Each wheel of a toy robot has a small gearmotor lying in a half cradle of the base. Your part closes the cradle from above. The left and right motors are alike and point opposite ways.

Datum: middle of the axle; x outward, u forward, w up, mm. The base's flat top is at w 0, with pilots for 2.2 mm screws at x 33.5, u ±10.2. The gearbox is 12 wide, 10 high and 9 long, with its outer face at x 35. Its gears are exposed between end plates 0.8 thick. The can behind it is equally wide and high. The wheel's hub, 8 across, turns from x 36.1 outward and has a shoulder at x 42.2. Inboard of x 30, another part passes at w 7.1.

The wheel lifts with 43 N at x 38.2 when a child leans on the robot. In a harder knock, catch the hub before it rises 0.5. 10,000 a year, two per robot.

The wheel's 43 N acts outside the gearbox and levers it upward: about the inner end plate, the outer one presses on the clamp with 43 × 11.8 / 8.2 = 62 N. The screws stand almost in line with that plate and take about 31 N each, little for this size in ABS.

The clamp is a 1.8 mm ABS shell over the gearbox, with an ear plate 26 mm long that seats flat on the base. Small crush ribs, squeezed by 0.1 mm, bear on the two end plates only, clear of the open gears, and take up the moulding tolerance. Outboard, a half collar with a 2.2 mm wall arches over the hub to x 42. It leaves 0.2 mm at the crown, so the hub runs free but is caught in a knock. The part is the same fore and aft, so one mould serves both sides.

CAD program (build123d, mm):

```python
"""Motor clamp."""

import math
from build123d import *

SIDES = (1, -1)
DRAFT = 0.6
THIN = 1.8  # inner mouldings
GAP = 0.15  # a side, between two pieces that nest
RIB_R = 0.5
CLEAR_D = 2.5
BOSS_D = 4.8
HUB_D = 8
CRUSH_D, CRUSH_BITE = 0.8, 0.1  # crush ribs
MOTOR_FACE = 35
MOTOR_W = 12
MOTOR_H = 10
GEARBOX_L = 9
CRADLE_END, COLLAR_END, COLLAR_WALL = 38, 42, 2.2
COLLAR_PLAY, CROWN_PLAY = 0.3, 0.2  # the hub runs free in its collar, which is closest over it and catches it in a knock
CLAMP_SCREW_X, CLAMP_SCREW_U, CLAMP_EAR = 33.5, 10.2, 9


def slope(angle):
    return math.tan(math.radians(angle))


def block(x0, x1, y0, y1, wide, narrow, r=0, draft=DRAFT):
    """A drafted block that has these sizes at z = wide and narrows toward z = narrow."""
    with BuildPart() as p:
        for z, less in ((wide, 0), (narrow, slope(draft) * abs(narrow - wide))):
            width, depth = abs(x1 - x0) - 2 * less, abs(y1 - y0) - 2 * less
            with BuildSketch(Plane.XY.offset(z)):
                with Locations(((x0 + x1) / 2, (y0 + y1) / 2)):
                    if not r:
                        Rectangle(width, depth)
                    elif 2 * (r - less) < width - 1e-6:
                        RectangleRounded(width, depth, r - less)
                    else:
                        SlotOverall(depth, width, rotation=90)
        loft(ruled=True)
    return p.part


def bore(x, y, z0, z1, d=CLEAR_D):
    return Solid.make_cylinder(d / 2, abs(z1 - z0), Plane((x, y, min(z0, z1))))


def cradle_half(way):
    """Half of a motor's housing, above or below the axle, on the right side: it beds the gearbox, and its collar rings the wheel's hub."""
    wide, deep = MOTOR_W / 2 + 0.1, MOTOR_H / 2 + (0.05 if way > 0 else 0)
    rear, collar_r = MOTOR_FACE - GEARBOX_L - GAP, HUB_D / 2 + COLLAR_PLAY
    with BuildPart() as outside:
        with BuildSketch(Plane.YZ.offset(MOTOR_FACE + 1)):
            Circle(collar_r + COLLAR_WALL)
        extrude(amount=COLLAR_END - MOTOR_FACE - 1)
        split(bisect_by=Plane.XY, keep=Keep.TOP if way > 0 else Keep.BOTTOM)
        add(block(rear - 1.6, CRADLE_END, -wide - THIN, wide + THIN, 0, way * (deep + THIN)))
    pocket = block(rear, MOTOR_FACE + GAP, -wide, wide, 0, way * deep)
    if way < 0:
        pocket = pocket.fillet(RIB_R, pocket.edges().group_by(Axis.Z)[0].sort_by(SortBy.LENGTH)[:2])
    with BuildPart() as ends:
        with BuildSketch(Plane.YZ.offset(rear - 4)):
            Circle(wide + 0.1)
            Rectangle(2 * MOTOR_W, 2 * (deep + 0.1), mode=Mode.INTERSECT)
        extrude(amount=4.5)
        with BuildSketch(Plane.YZ.offset(MOTOR_FACE)):
            with Locations((0, CROWN_PLAY - COLLAR_PLAY if way > 0 else 0)):
                Circle(collar_r)
        extrude(amount=COLLAR_END - MOTOR_FACE + 2)
    return outside.part, [pocket, *ends.solids()]


outside, rooms = cradle_half(1)
with BuildPart() as p:
    add(outside)
    with BuildSketch():
        with Locations((CLAMP_SCREW_X, 0)):
            RectangleRounded(CLAMP_EAR, 2 * CLAMP_SCREW_U + BOSS_D + 0.8, 2.5)
    extrude(amount=THIN)
    for room in rooms:
        add(room, mode=Mode.SUBTRACT)
    for plate in (MOTOR_FACE - 0.4, MOTOR_FACE - GEARBOX_L + 0.4):  # crush ribs on the gearbox's end plates, clear of its gears
        with BuildSketch(Plane.YZ.offset(plate)):
            with Locations(*[(way * 3, MOTOR_H / 2 - CRUSH_BITE + CRUSH_D / 2) for way in SIDES]):
                Circle(CRUSH_D / 2)
        extrude(amount=0.4 + GAP, both=True)
    add([bore(CLAMP_SCREW_X, way * CLAMP_SCREW_U, 0, THIN) for way in SIDES], mode=Mode.SUBTRACT)

result = p.part
```
